- The inner frame of a hand coffee grinder: it holds the outer burr and the shaft's two bushes on one axis and lets beans fall to the burr.
- Datum: its underside, resting on the inturned rim (43 mm opening) of a tube with a 47.2 mm bore that reaches 102 mm up.
- Three dimples in the tube, 120° apart at 10.6 mm height, stand 1.3 mm inwards with a 2.8 mm ball radius. Pressed in once the frame is seated, they lock it.
- Outer burr: 38 mm across, top face at 9.5 mm, inserted from below and pulled out by hand. In line with the dimples it has three grooves, 3 mm wide, reaching in to 17.5 mm radius. Its step, 0.6 mm wide, slopes in and down at 45° from 2.5 to 1.9 mm.
- Bushes: 10.6 mm spigots, 8 mm long, flanges seated at 33.5 and 101.5 mm.
- A jam puts 4 N m between burr and dimples.
- Bean room: 90 ml.
- 100,000 a year, rinsed in water.

Burr seat and bush seats must share an axis, so they belong in one piece: an acetal injection moulding. Acetal is also springy enough for catches and stable when wet.

A sleeve, 84 mm tall, is a push fit in the tube and backs it behind the dimples. Its wall thins from 2 mm near the foot to 1.2 mm near the top. Three tapering spokes tie it to the central column and stop 19 mm below the column's top. Beans fall between them into a funnel, whose underside is the burr's seat.

Three lugs fill the burr's grooves with 0.06 mm of play, so their flanks centre it. In a jam each takes 4000 / 3 / 18.3 = 73 N, about 14 MPa on the flat of the flank.

Between the lugs, three 1 mm thick catches press under the burr's step and let go at a pull. A notch above each makes way for the mould steel that forms its ramp. The bush seats are 10.5 mm, for a 0.1 mm press fit.

The part in CadQuery (millimetres):

```python
"""Carrier. Holds the outer burr and the shaft's bushes on one axis; beans fall between the tall spokes that brace its column."""

from math import radians, tan
import cadquery as cq

SHEET = 0.4
BODY_R = 24
RIM_R = 1.5
DIMPLE_Z, DIMPLE_R, DIMPLE_DEEP = 11, 2.4, 1.3  # a dimple behind each lug of the carrier
WALL, TAPER, PLAY = 2, 0.6, 0.2  # moulded wall, degrees of draft, and play across loose fits
FIT = 0.06
DRAFT = tan(radians(TAPER))
SLEEVE_R, SLEEVE_H = BODY_R - SHEET, 84  # a push fit that backs most of the tube
SEAT_R, SEAT_Z, FUNNEL_H = 16.5, 9.5, 7
COLUMN_R, COLUMN_FOOT, COLUMN_TOP = 7.1, 33.5, 101.5
BORE_WAIST = (COLUMN_FOOT + COLUMN_TOP) / 2
SPOKE_T, SPOKE_EDGE = 2.8, [(SEAT_R, SEAT_Z + 1.5), (SEAT_R - 1.5, COLUMN_FOOT - 3), (COLUMN_R + 2, COLUMN_FOOT)]
LUGS, LUG_W, LUG_IN = 3, 3, 17.7
CATCH_W, CATCH_T, CATCH, CATCH_PRESS = 4, 1, 0.55, 0.15  # drawn as moulded: the seated outer burr bends each catch out by CATCH_PRESS
BUSH_D = 10.5
BUSH_L = 8
RING_R = 19
RING_H = 14
SHOULDER_Z = RING_H / 2
CATCH_Z = SEAT_Z - RING_H + SHOULDER_Z


def profile(*corners):
    """An upright face through corners (r, z) or (r, z, fillet radius)."""
    points = [c[:2] for c in corners]
    sketch = cq.Sketch().polygon(points + points[:1])
    for r, z, radius in (c for c in corners if len(c) == 3):
        sketch = sketch.vertices(cq.selectors.NearestToPointSelector((r, z, 0))).fillet(radius).reset()
    return cq.Workplane("XZ").placeSketch(sketch)


def around(part, start=0):
    """Copies of a part spaced evenly about the axis, one for each lug."""
    ring = cq.Workplane()
    for i in range(LUGS):
        ring = ring.union(part.rotate((0, 0, 0), (0, 0, 1), start + i * 360 / LUGS))
    return ring


def catch_bays():
    """The drafted bays between the lugs that each hold a catch and the notch above it."""
    height = SEAT_Z + FUNNEL_H
    foot, top = CATCH_W / 2, CATCH_W / 2 + height * DRAFT
    bay = (
        cq.Workplane("YZ", origin=(RING_R - CATCH_W, 0, 0))
        .polyline([(-foot, 0), (foot, 0), (top, height), (-top, height)])
        .close()
        .extrude(2 * CATCH_W)
    )
    return around(bay, 180)


def lug_section(grow=0):
    """A lug's rounded outline, grown evenly by its draft."""
    length, width = inside + 0.7 - LUG_IN, LUG_W - FIT - 2 * CATCH_Z * DRAFT
    return cq.Sketch().rect(length + 2 * grow, width + 2 * grow).vertices().fillet(0.5 + grow).reset()


inside, seat = SLEEVE_R - WALL, BUSH_D / 2
low, high = COLUMN_FOOT + BUSH_L, COLUMN_TOP - BUSH_L
face, root = RING_R + PLAY / 2, SEAT_Z + FUNNEL_H
ramp, crest = CATCH_Z + CATCH_PRESS + PLAY / 2, CATCH_Z + CATCH_PRESS - CATCH

# spokes
spoke = (
    cq.Workplane("XY", origin=(seat, 0, SEAT_Z + 1.5))
    .rect(SLEEVE_R - seat - 0.2, SPOKE_T, centered=(False, True))
    .extrude(SLEEVE_H - SEAT_Z - 3, taper=TAPER)
)
carrier = around(spoke).cut(profile((0, SEAT_Z), *SPOKE_EDGE, (0, COLUMN_FOOT)).revolve())

# sleeve, with a rounded foot that leads it in, and a funnel whose underside is the outer burr's seat
sleeve = profile(
    (inside, 0), (SLEEVE_R, 0, RIM_R - 0.3), (SLEEVE_R, SLEEVE_H), (SLEEVE_R - 0.6, SLEEVE_H), (SLEEVE_R - 1.2, SLEEVE_H - 1),
    (inside, root, 2), SPOKE_EDGE[0], (SEAT_R + 0.1, SEAT_Z), (RING_R + 0.5, SEAT_Z), (inside - 0.2, SEAT_Z + 2.5, 0.4),
).revolve()
carrier = carrier.union(sleeve)

# lugs, whose flanks centre the outer burr; their feet lie free inside the body's rim, and one takes the gate
lug_h = SEAT_Z + 2.5
lug = (
    cq.Workplane("XY")
    .placeSketch(lug_section(), lug_section(lug_h * DRAFT).moved(cq.Location((0, 0, lug_h))))
    .loft(ruled=True)
    .translate(((LUG_IN + inside + 0.7) / 2, 0, 0))
)
carrier = carrier.union(around(lug))

# catches that press the outer burr on to its seat and let go at a pull, and a notch above each for the steel that forms its ramp
notches = (
    profile((0, ramp), (face, ramp), (face + (root - ramp) * DRAFT, root), (0, root))
    .revolve()
    .intersect(catch_bays())
)
catches = (
    profile(
        (face + 0.2, 0.3), (face + CATCH_T, 0.3), (face + CATCH_T + 0.2, SEAT_Z + 2), (face + 0.2, SEAT_Z + 2), (face + 0.2, SEAT_Z),
        (face + (SEAT_Z - ramp) * DRAFT, SEAT_Z), (face, ramp), (RING_R - CATCH, crest), (RING_R - CATCH + 0.05, crest - 0.4),
    )
    .revolve()
    .intersect(catch_bays())
)
carrier = carrier.cut(notches).union(catches)

# column, with a seat for a bush at each end
column = profile(
    (0, COLUMN_FOOT), (COLUMN_R + (COLUMN_TOP - COLUMN_FOOT) * DRAFT, COLUMN_FOOT), (COLUMN_R, COLUMN_TOP), (0, COLUMN_TOP)
).revolve()
bore = profile(
    (0, COLUMN_FOOT), (seat + 0.3, COLUMN_FOOT), (seat, COLUMN_FOOT + 0.5), (seat, low), (seat - 0.5, BORE_WAIST),
    (seat, high), (seat, COLUMN_TOP - 0.5), (seat + 0.3, COLUMN_TOP), (0, COLUMN_TOP),
).revolve()
reach = COLUMN_R + 2
carrier = (
    carrier.union(column)
    # the upright corners between spokes and column
    .edges(cq.selectors.BoxSelector((-reach, -reach, COLUMN_FOOT + 1), (reach, reach, BORE_WAIST)))
    .fillet(0.8)
    .cut(bore)
)

# pockets for the body's dimples
ball = cq.Workplane("XY", origin=(BODY_R + DIMPLE_R - DIMPLE_DEEP, 0, DIMPLE_Z - SHEET)).sphere(DIMPLE_R + SHEET)
carrier = carrier.cut(around(ball))

result = carrier
```
